We need the underside of a mock engine block on a toy drone's tail. It supports a small water tank and clamps the block to the foam hull. Depths are from the seam with the upper half, and distances back from the disc's centre. The tank's barrel, 7.13 mm in radius, lies fore and aft with its axis 3 mm above the seam. Four screws with 1.4 mm threads, 5 mm long, with heads 2.7 mm wide and 1.16 mm high, enter from below, 14 mm to each side at 103 mm back and 35 mm to each side at 106 mm. The upper half's bosses come down to 2 mm below the seam there. Round the screws lie foam tongues, 4.65 mm deep at the inner pair and 2.6 mm at the outer. The hull ends in a hollow arc of 125 mm radius, 96 mm back at the middle, and a nozzle 21.8 mm across starts at 111.2 mm. The craft weighs 0.1 kg and is dropped from 1 m; 100,000 shells a year.

The tank sets the depth. Its barrel reaches 7.13 − 3 = 4.13 mm below the seam, so a plate 5 mm deep with a 0.75 mm wall leaves 4.25 mm, about 0.1 mm of play. The same floor presses the inner foam tongues by 0.4 mm, and crossed ribs at 2.2 mm do so at the outer ones.

I mould it in PP, which bends rather than cracks when the tail lands first.

Each screw has a hollow post that ends 2 mm from the seam, where it meets the boss above. The head sits in a 3.2 mm well on a floor 0.8 mm thick. That leaves 4.2 mm of thread in the boss and hides the head inside the plate. All wells point straight down, in line with the mould's opening.

The rear is cut away 22.1 mm wide for the nozzle, 0.15 mm clear on each side. Ribbed wings and round pods carry the engine styling, with dishes about 0.4 mm deep in the pods' ends.

The part in build123d (millimetres):

```python
"""Lower engine shell, drawn upside down: the seam is z = 0 and depth below it runs along +z; the disc's centre is y = 0 and the tail lies toward -y."""

from functools import cache
from math import radians, tan
from build123d import *

PP_WALL = 0.75
FRAME_WALL = 0.9
FOAM_CRUSH = 0.4
DRAFT = 1.5
PIN_DRAFT = 0.6
RIB_DRAFT = 0.8
GAP = 0.15  # between mouldings that slip together
CLEAR_D = 1.6
WELL_D = 3.2
BOSS_D, POST_D, SEAT = 3.2, 4.6, 0.8  # a boss takes the thread, a hollow post the head on a floor SEAT thick
DISC_R, SEAM_Z = 130, 32
TAIL_Y, TAIL_R = -96, 125  # the hollow arc that the engine block lies against
BLOCK_Y, PLATE_UP, PLATE_DOWN = -116, 3.4, 5
WING_X, TIP_X, TIP_R = 27.8, 54.3, 4.3
WING_ROWS = ((27.8, -120, 4.6, 7.4), (36, -118, 4.4, 6.3), (44, -116.2, 4, 5.3), (52, -114.8, 3.7, 4.4), (60, -113, 3.2, 3.6))  # x, rear edge, height at shoulder and at root
WING_ROOT_Y, WING_DROP = -94, 0.6  # the lower half is the deeper
RIB_X, RIB_PITCH, RIBS, RIB_W, RIB_H = 28.5, 3.3, 9, 0.9, 0.4
POD_X, POD_END_Y, POD_DISH_R, POD_DISH = 22.5, -122, 3.6, 0.5
POD_PROFILE = ((-94, 6), (-99.3, 6), (-99.3, 5.5), (-100.6, 5.5), (-100.6, 5), (-112, 5), (-112, 5.3), (-117, 5.3), (-117, 5.6), (-118.2, 5.6), (POD_END_Y, 4.5))  # y, radius
POD_FLUTES = 7
POD_FLUTE_STEP = 19
POD_TEETH, POD_TOOTH_STEP, POD_TOOTH_W = 5, 20, 0.9
BLOCK_SCREWS, BOSS_DROP = ((14, -103), (35, -106)), 2  # the upper bosses reach below the seam
TONGUE_H = 2.6
CRUSH_RIB = 9
MIST_Y, MIST_Z = -120.2, 35
NOZZLE_R = 10.9
SKIRT_L = 9
COWL_R = 8.1
UP = (Align.CENTER, Align.CENTER, Align.MIN)
DOWN = (Align.CENTER, Align.CENTER, Align.MAX)
CUT, COMMON = Mode.SUBTRACT, Mode.INTERSECT


def rise(run, angle):
    return run * tan(radians(angle))


def post(d, root, tip, mode=Mode.ADD, angle=PIN_DRAFT):
    """A round feature along z that is d across at its tip and widens toward its root."""
    radii = (d / 2 + rise(abs(tip - root), angle), d / 2)
    with Locations((0, 0, min(root, tip))):
        Cone(*(radii if tip > root else radii[::-1]), abs(tip - root), align=UP, mode=mode)


def drafted(sketch, root, tip, angle=DRAFT, edge=0):
    """The sketch at height root, narrowing toward height tip, where its edge may be rounded."""
    with BuildPart() as prism:
        extrude(sketch, abs(tip - root), dir=(0, 0, 1), taper=angle)
        if edge:
            fillet(prism.edges().group_by(Axis.Z)[-1], edge)
    return Pos(Z=root) * (prism.part if tip > root else prism.part.mirror(Plane.XY))


def outline(width, length, corner=0, at=(0, 0), turn=0):
    with BuildSketch() as plan:
        with Locations(at):
            RectangleRounded(width, length, corner, rotation=turn) if corner else Rectangle(width, length, rotation=turn)
    return plan.sketch


@cache
def wing(inset, drop):
    """The right wing with its ribs, before its rear is flattened; with an inset, plain."""
    with BuildPart() as body:
        for x, rear, shoulder, root in WING_ROWS:
            rear, shoulder, root = rear + inset, shoulder + drop - inset, root + drop - inset
            run = 1.3 * shoulder
            slope = (root - shoulder) / (WING_ROOT_Y - rear - run)
            with BuildSketch(Plane.YZ.offset(x)):
                with BuildLine():
                    Bezier((rear, -0.3), (rear + 0.05, 0.55 * shoulder), (rear + 0.45 * run, shoulder - 0.55 * run * slope), (rear + run, shoulder))
                    Polyline((rear + run, shoulder), (WING_ROOT_Y, root), (WING_ROOT_Y, -0.3), (rear, -0.3))
                make_face()
        loft()
        with BuildSketch(Plane.XZ):
            with Locations(((WING_X + max(inset, 0) + TIP_X) / 2, 0)):
                Rectangle(TIP_X - WING_X - max(inset, 0), 20)
            with Locations((TIP_X, 0)):
                Circle(TIP_R - max(inset, 0))
        extrude(amount=DISC_R, mode=COMMON)
        if inset == 0:
            with BuildPart():
                with Locations(*[(RIB_X + k * RIB_PITCH, 0) for k in range(RIBS)]):
                    Box(RIB_W, 3 * DISC_R, 30)
                add(wing(-RIB_H, drop), mode=COMMON)
    return body.part


def pod(inset):
    """The right pod with its rings and fluted cone, or the plain room inside it."""
    (y0, r0), (y1, r1) = POD_PROFILE[-2:]
    bore = min(r for _, r in POD_PROFILE[:-1]) - inset
    profile = ((WING_ROOT_Y, bore), (y0, bore), (y1, bore - 0.9)) if inset else POD_PROFILE
    with BuildPart() as body:
        with BuildSketch():
            Polygon((0, WING_ROOT_Y), *[(-r, y) for y, r in profile], (0, y1), align=None)
        revolve(axis=Axis.Y)
        if not inset:
            start, end = Vector(0, y0 - 0.2, r0 + 0.35), Vector(0, y1, r1 + 0.35)
            flute = Plane(start, z_dir=end - start)
            with Locations(*[Rot(Y=(k - (POD_FLUTES - 1) / 2) * POD_FLUTE_STEP) * flute.location for k in range(POD_FLUTES)]):
                Cylinder(0.65, (end - start).length + 0.5, align=UP, mode=CUT)
            ring_y, ring_r = POD_PROFILE[1]  # teeth round its root
            with Locations(*[Rot(Y=(k - (POD_TEETH - 1) / 2) * POD_TOOTH_STEP) * Pos(0, ring_y - 0.1, ring_r + 0.5) for k in range(POD_TEETH)]):
                Cylinder(POD_TOOTH_W, WING_ROOT_Y - ring_y + 1, rotation=(-90, 0, 0), align=UP, mode=CUT)
            with BuildSketch():  # past its outer groove the hull's arc would leave a feather of this ring, so it ends there
                with Locations((POD_PROFILE[2][1], ring_y)):
                    Rectangle(1, WING_ROOT_Y - ring_y, align=Align.MIN)
            revolve(axis=Axis.Y.reverse(), revolution_arc=90 - (POD_TEETH - 1) / 2 * POD_TOOTH_STEP, mode=CUT)
        add(before(POD_END_Y + (inset + POD_DISH) * bool(inset) + 0.05), mode=COMMON)
    return Pos(X=POD_X) * body.part


def before(y):
    """All that lies ahead of a rear face which leans forward from y at the seam."""
    with BuildPart() as room:
        with BuildSketch(Plane.YZ):
            Polygon((y - rise(10, DRAFT), -10), (0, -10), (0, 20), (y + rise(20, DRAFT), 20), align=None)
        extrude(amount=DISC_R, both=True)
    return room.part


@cache
def engine_form(upper, inset=0):
    """Plate, wings, pods and cowl as one body; with an inset, the room inside them."""
    with BuildPart() as form:
        with Locations((0, WING_ROOT_Y, -0.3)):
            Box(WING_X + 2, DISC_R, (PLATE_UP if upper else PLATE_DOWN) - inset + 0.3, align=(Align.MIN, Align.MAX, Align.MIN))
        add(wing(inset, 0 if upper else WING_DROP))
        add(before(BLOCK_Y + inset), mode=COMMON)
        add(pod(inset))
        mirror(about=Plane.YZ)
        if upper:
            with Locations((0, WING_ROOT_Y, MIST_Z - SEAM_Z)):
                Cylinder(COWL_R - inset, WING_ROOT_Y - BLOCK_Y - 1, rotation=(90, 0, 0), align=UP)
        split(bisect_by=Plane.XY.offset(-0.2 * bool(inset)))
    return form.part


def block_screws():
    return [(side * x, y) for x, y in BLOCK_SCREWS for side in (-1, 1)]


def engine_shell(upper):
    d, end = (BOSS_D, -BOSS_DROP) if upper else (POST_D, BOSS_DROP)
    with BuildPart() as room:
        Box(DISC_R, 3 * DISC_R, 10, align=DOWN)
        add(engine_form(upper, PP_WALL / 2))
    with BuildPart() as posts:
        with Locations(*block_screws()):
            post(d, 10, end)
        with Locations(*block_screws()[2:]):  # ribs that crush the outer tongues
            add([drafted(outline(CRUSH_RIB, FRAME_WALL, turn=turn), 8, TONGUE_H - FOAM_CRUSH, RIB_DRAFT) for turn in (0, 90)])
        add(room.part, mode=COMMON)
    with BuildPart() as shell:
        add(engine_form(upper))
        add(engine_form(upper, PP_WALL), mode=CUT)
        add(posts.part)
        with Locations((0, TAIL_Y - TAIL_R)):
            Cylinder(TAIL_R - GAP, 30, mode=COMMON)
        # room for the nozzle's skirt
        with Locations((0, MIST_Y + SKIRT_L + GAP)):
            Box(2 * (NOZZLE_R + GAP), 20, 30, align=(Align.CENTER, Align.MAX, Align.CENTER), mode=CUT)
    return shell.part


@cache
def make_lower_engine_shell():
    with BuildPart() as shell:
        add(engine_shell(upper=False))
        with Locations((POD_X, POD_END_Y + POD_DISH), (-POD_X, POD_END_Y + POD_DISH)):
            Cylinder(POD_DISH_R, 2, rotation=(90, 0, 0), align=UP, mode=CUT)
        with Locations(*block_screws()):
            post(WELL_D, 10, BOSS_DROP + SEAT, CUT)
            post(CLEAR_D, BOSS_DROP + SEAT, BOSS_DROP, CUT)
    return shell.part


result = make_lower_engine_shell()
```
